A stepper motor turns a variable capacitor whose shaft can stand at 7 kV peak, 13.56 MHz. Your part joins the two, keeps the voltage off the motor and drives a position sensor.

All distances are from the motor wall's face, along the axis. The motor's shaft is 6.35 mm across with a flat 0.5 mm deep, and ends at 19 mm. The capacitor side has a metal flexible coupling. Its clamp hub, bored 8 mm, occupies 43 to 50 mm. The sensor's gear has 50 teeth of module 1, 20 degrees, and its axis is 42 mm away. It runs between 7 and 13 mm.

The capacitor needs 200 N mm; the motor can hold 530. Speed is 120 rpm, over ten turns and back. The air reaches 50 C. Each box has two, so 600 a year.

One piece of PEEK can be shaft, insulator and pinion together, which saves a joint that could slip and upset the position reading. It is turned, reamed and hobbed.

A 42 mm centre distance with 50 teeth leaves 34 for the pinion. The teeth are 6 mm wide and thinned by 0.15 mm for running play. Behind them the hub is 20 mm across, well below the 31.5 mm root circle, so the hob runs out freely.

The motor's bore is 14 mm deep. From its bottom, 22 mm of solid PEEK lies before the metal coupling begins, which is ample for 7 kV. An M4 cross thread 9.5 mm from the pinion's end face, so 16.5 mm from the wall, takes a set screw on to the shaft's flat.

The far end is an 8 mm stub, 7 mm long, for the clamp hub. Even at the motor's 530 N mm it sees only about 5 MPa in shear. The whole piece is 43 mm long.

The part in CadQuery (millimetres):

```python
"""Drive coupling. z = 0 is the pinion's end face, 7 mm from the motor wall's face; z runs toward the capacitor."""

from math import acos, cos, pi, radians, sin, tan
import cadquery as cq

SLIP = 0.02
CAP_SHAFT_L = 20
POST_L = 75
MOUNT_T = 3
MODULE = 1
PINION_TEETH = 34
GEAR_W = 6
BACKLASH = 0.15
GEAR_GAP = 7
HUB_D = 20
STUB_D = 8
BORE_L = 14
SET_AT = 9.5
OLDHAM_L = 22
OLDHAM_HUB = 7
COUPLING_L = POST_L + MOUNT_T - CAP_SHAFT_L - OLDHAM_L + 2 * OLDHAM_HUB - GEAR_GAP
MOTOR_SHAFT = 6.35


def disc(d, length):
    return cq.Workplane("XY").circle(d / 2).extrude(length)


def teeth(count):
    """Involute spur teeth, 20 degree pressure angle."""
    pitch_r, alpha = MODULE * count / 2, radians(20)
    base, root, tip = pitch_r * cos(alpha), pitch_r - 1.25 * MODULE, pitch_r + MODULE

    def point(r, k, side):
        a = acos(min(1, base / r))
        half = pi / 2 / count - BACKLASH / 2 / pitch_r + tan(alpha) - alpha - tan(a) + a
        angle = 2 * pi * k / count + side * half
        return r * cos(angle), r * sin(angle)

    outline = cq.Workplane("XY").moveTo(*point(root, 0, -1))
    for k in range(count):
        if k > 0:
            outline = outline.lineTo(*point(root, k, -1))
        outline = (
            outline.lineTo(*point(base, k, -1))
            .threePointArc(point(pitch_r, k, -1), point(tip, k, -1))
            .threePointArc(point(tip, k, 0), point(tip, k, 1))
            .threePointArc(point(pitch_r, k, 1), point(base, k, 1))
            .lineTo(*point(root, k, 1))
        )
    return outline.close().extrude(GEAR_W)


def set_screw_hole():
    return cq.Workplane("XZ", origin=(0, 0, SET_AT)).circle(4 / 2).extrude(-HUB_D / 2)


coupling = (
    teeth(PINION_TEETH)
    .union(disc(HUB_D, COUPLING_L - OLDHAM_HUB))
    .union(disc(STUB_D - SLIP, COUPLING_L))
    .cut(disc(MOTOR_SHAFT, BORE_L))
    .cut(set_screw_hole())
)

result = coupling
```
